One air hose must feed five digits of a glove through a piece worn on the back of the wrist, with a quarter-turn tap for each digit. The hose has a 4 mm bore and leaves towards the arm, as does the thumb's tube; the four finger tubes leave forwards, and all five tubes have a 3 mm bore. Each tap has a 4.6 mm stem in a silicone seat, 6.8 mm across and 5.4 mm long with a 1.2 mm wide key, a clip below, a 15 mm handle and a 2 mm wide stop lug under its flange; the piece is held by a soft saddle with a slot 2.1 mm wide, 32 mm long and 5 mm deep, and a cloth band 14 mm wide passes over it. Two bungs with 5 mm shanks are available to close core holes; pressure is +105 to -55 kPa, and 20,000 are made a year.

Everything branches from one straight gallery, 64 mm long and 8 mm across. PA6 gives stiff barbs and tap barrels, and injection moulding makes them in one piece. The mould parts through the ports; cores from both ends form the 5 mm gallery, whose ends the bungs then close.

The four finger barrels stand at 17 mm pitch, so the 15 mm handles pass with 2 mm between them. The thumb's barrel stands opposite the index finger's, on the arm side, 34 mm along from the hose inlet. Barrels on both sides leave 15.2 mm over the gallery for the 14 mm band.

Each barrel has a 6.6 mm bore, which squeezes the 6.8 mm seat, a keyway that stops the seat turning, and a notch that limits the tap's lug to 90°. The barbs are 3.9 mm for the tubes and 4.8 mm for the hose, a stretch of 30% and 20%.

Underneath, a tapered keel is 0.2 mm thicker than the saddle's slot and grips in it.

The part in CadQuery (millimetres):

```python
"""Distributor."""

import math
import cadquery as cq


def aim(origin, heading=0):
    """A frame at origin whose x is turned by heading about z."""
    return cq.Location(origin, (0, 0, 1), heading)


def tan(degrees):
    return math.tan(math.radians(degrees))


BARB_L, BARB_D, BARB_NECK, BARB_TIP, BARB_BORE = 7, 3.9, 3.6, 3.1, 1.8  # for tube of 3 mm bore
FINGERS = ["index", "middle", "ring", "little"]
GALLERY_L, GALLERY_D, GALLERY_BORE, KEEL, KEEL_L, KEEL_W = 64, 8, 5, 9, 32, 2.4
SADDLE_Y = -12
BUNG_L = 3
PORT_PITCH, PORT_D, TAP_X = 17, 5.2, 12.4
BARREL_D, BARREL_BORE, BARREL_LOW, BARREL_TOP = 9.6, 6.6, -4, 5.6
TAP_D = 4.6
TAP_PLAY = 0.2
SEAT_L = 5.4
SEAT_KEY_W = 1.2
SEAT_KEY_H = 0.6
LUG_W = 2
LUG_H = 2
BARB_X = TAP_X + BARREL_D / 2 + 1
PORT_YS = {digit: (k - 1.5) * PORT_PITCH for k, digit in enumerate(FINGERS)}
PORTS = [*(aim((0, y, 0)) for y in PORT_YS.values()), aim((0, PORT_YS["index"], 0), 180)]  # the last is the thumb's
HOSE_PORT, HOSE_PORT_X = aim((0, PORT_YS["ring"], 0), 180), 10
HOSE_D = 6
HOSE_BARB_L, HOSE_BARB_D, HOSE_BARB_NECK, HOSE_BARB_TIP, HOSE_BARB_BORE = 9, 4.8, 4.4, 4.1, 2.4
DRAFT = 1
PIN_DRAFT = 0.6


def turned(outline, about="x"):
    """A round body about x or z, from (along, radius) points."""
    return (
        cq.Workplane("XY" if about == "x" else "ZX")
        .polyline([(outline[0][0], 0), *outline, (outline[-1][0], 0)])
        .close()
        .revolve(360, (0, 0, 0), (1, 0, 0))
    )


def barb(x, length=BARB_L, d=BARB_D, neck=BARB_NECK, tip=BARB_TIP):
    """The outline of a hose barb that starts at x."""
    return [(x, neck / 2), (x + 0.5 * length, neck / 2), (x + 0.6 * length, d / 2), (x + length, tip / 2)]


def hose_barb(x):
    return barb(x, HOSE_BARB_L, HOSE_BARB_D, HOSE_BARB_NECK, HOSE_BARB_TIP)


def port_bore(bore, mouth):
    """A bore along x that widens toward its mouth."""
    return turned([(0, bore / 2 - mouth * tan(PIN_DRAFT)), (mouth, bore / 2), (2 * mouth + 10, bore / 2 + 0.3)])


def distributor_bores():
    """Each half of the gallery, and the bore from it through each port."""
    half = turned([(0, GALLERY_BORE / 2 - GALLERY_L / 2 * tan(PIN_DRAFT)), (GALLERY_L / 2 - BUNG_L, GALLERY_BORE / 2), (GALLERY_L, GALLERY_BORE / 2)])
    gallery = [half.val().moved(aim((0, 0, 0), turn)) for turn in (90, -90)]
    ports = [port_bore(BARB_BORE, BARB_X + BARB_L).val().moved(at) for at in PORTS]
    hose = port_bore(HOSE_BARB_BORE, HOSE_PORT_X + HOSE_BARB_L).val().moved(HOSE_PORT)
    return [*gallery, *ports, hose]


def tap_room():
    """The bore of a barrel, with the keyway of its seat, the hole in its floor, and the notch in which the tap's lug runs."""
    floor, hole = -SEAT_L / 2, (TAP_D + TAP_PLAY) / 2

    def bore(z):
        return BARREL_BORE / 2 + z * tan(PIN_DRAFT)

    round_part = turned([(BARREL_LOW, hole), (floor, hole), (floor, bore(floor)), (BARREL_TOP - 0.3, bore(BARREL_TOP)), (BARREL_TOP, bore(BARREL_TOP) + 0.3)], "z")
    keyway = rib(0, BARREL_BORE / 2, floor, BARREL_TOP, SEAT_KEY_W, 2 * SEAT_KEY_H)
    notch = (
        cq.Workplane("XY")
        .box(BARREL_D * 0.7, BARREL_D * 0.7, 2 * LUG_H, centered=False)
        .translate((-LUG_W / 2, -LUG_W / 2, BARREL_TOP - LUG_H))
    )
    return round_part.union(keyway).union(notch)


def rib(x, y, z, to, length, width):
    """A rib with its free edge at z; it thickens toward its root."""
    grow = 2 * abs(to - z) * tan(PIN_DRAFT)
    return (
        cq.Workplane("XY", origin=(x, y, z))
        .rect(length, width)
        .workplane(offset=to - z)
        .rect(length + grow, width + grow)
        .loft(ruled=True)
    )


barrel = turned([(z, BARREL_D / 2 - abs(z) * tan(PIN_DRAFT)) for z in (BARREL_LOW, 0, BARREL_TOP)], "z")
port = turned([(0, PORT_D / 2), (BARB_X, PORT_D / 2), *barb(BARB_X)])
inlet = turned([(0, HOSE_D / 2), (HOSE_PORT_X, HOSE_D / 2), *hose_barb(HOSE_PORT_X)])
room = tap_room()

keel = cq.Workplane("XY").center(0, SADDLE_Y).rect(KEEL_W, KEEL_L).extrude(-KEEL, taper=DRAFT)
body = (
    cq.Workplane("XZ")
    .circle(GALLERY_D / 2)
    .extrude(GALLERY_L / 2, both=True)
    .union(keel)
    .union(inlet.val().moved(HOSE_PORT))
)
for at in PORTS:
    tap = at * cq.Location((TAP_X, 0, 0))
    body = body.union(port.val().moved(at)).union(barrel.val().moved(tap)).cut(room.val().moved(tap))
for bore in distributor_bores():
    body = body.cut(bore)

result = body
```
